- Drives the first reduction of a forklift's front wheel, in an oil-filled case.
- Ratio 4.4:1 at 135 mm between centres. The larger gear will be cut to match this tooth form; it lies from 5 to 27 mm off the face of the plate that closes the case.
- Motor shaft: 25 mm, with a shoulder 4 mm off that face, a groove that begins 26 mm off it for the circlip that holds the pinion, and a parallel key 8 wide and 20 long with round ends.
- Room: 32 mm radius, and up to 31 mm off the face.
- Torque: 15.7 N m rated, 45 peak, 46 when the parking brake holds; both directions.
- Speed: 2730 rpm.
- 400 a year.

Centres and ratio fix a pitch diameter of 50 mm. Module 2.5 with 20 teeth is the coarsest standard choice that gives whole numbers and no undercut. Module 2 would also fit, with weaker teeth.

The brake's 46 N m puts 1840 N on a tooth. Over 21 mm of shared width that is about 110 MPa at the root and 700 MPa where the flanks touch. The second figure calls for a hard surface, hence 16MnCr5, case-hardened.

The blank is turned, the teeth hobbed and the keyway broached while it is soft. Grinding after hardening removes the distortion. The pinion is 22 mm wide. Above the keyway 6.1 mm of metal remains below the tooth roots, more than two modules.

The part in CadQuery (millimetres):

```python
"""Drive pinion. z = 0 is its end on the shaft's shoulder, 4 mm off the plate's face; z points away from the plate."""

import math
import cadquery as cq


def cos(angle):
    return math.cos(math.radians(angle))


def sin(angle):
    return math.sin(math.radians(angle))


def tan(angle):
    return math.tan(math.radians(angle))


def polar(radius, angle):
    return radius * cos(angle), radius * sin(angle)


BACKLASH = 0.15


def spur_gear(module, teeth, bore, key, z0, z1):
    """20 degree involute teeth, one of them on +x, round a bore with a DIN 6885 keyway (width, reach from the axis)."""
    pitch = module * teeth / 2
    base, tip, root = pitch * cos(20), pitch + module, pitch - 1.25 * module
    involute = lambda r: math.degrees(math.tan(a := math.acos(min(base / r, 1))) - a)
    half = lambda r: math.degrees((math.pi * module - BACKLASH) / 4 / pitch) + involute(pitch) - involute(r)
    start = max(base, root + 0.3 * module)
    corner = (math.pi * module + BACKLASH) / 4 - 1.25 * module * tan(20)  # half the hob's tip, which shapes the root
    trochoid = lambda r: 180 / teeth - math.degrees((corner - math.sqrt(r * r - root * root)) / pitch + math.acos(root / r))
    flank = [*[(r, trochoid(r)) for r in (root, 0.7 * root + 0.3 * start)], *[(r, half(r)) for r in (start, (start + tip) / 2, tip)]]

    profile = cq.Workplane("XY", origin=(0, 0, z0)).moveTo(*polar(root, -flank[0][1]))
    for k in range(teeth):
        rise, fall = ([polar(r, 360 * k / teeth + way * a) for r, a in flank] for way in (-1, 1))
        profile = (
            profile.threePointArc(rise[1], rise[2])
            .threePointArc(rise[3], rise[4])
            .lineTo(*fall[4])
            .threePointArc(fall[3], fall[2])
            .threePointArc(fall[1], fall[0])
        )
        if k + 1 < teeth:
            profile = profile.lineTo(*polar(root, 360 * (k + 1) / teeth - flank[0][1]))

    return (
        profile.close()
        .extrude(z1 - z0)
        .faces(">Z")
        .workplane(origin=(0, 0, 0))
        .hole(bore)
        .moveTo(key[1] / 2, 0)
        .rect(key[1], key[0])
        .cutThruAll()
    )


DRIVE_MODULE = 2.5
DRIVE_PINION_TEETH = 20
GEAR_WIDTH = 22
PINION_BORE, PINION_KEY = 25, (8, 15.8)

result = spur_gear(DRIVE_MODULE, DRIVE_PINION_TEETH, PINION_BORE, PINION_KEY, 0, GEAR_WIDTH)
```
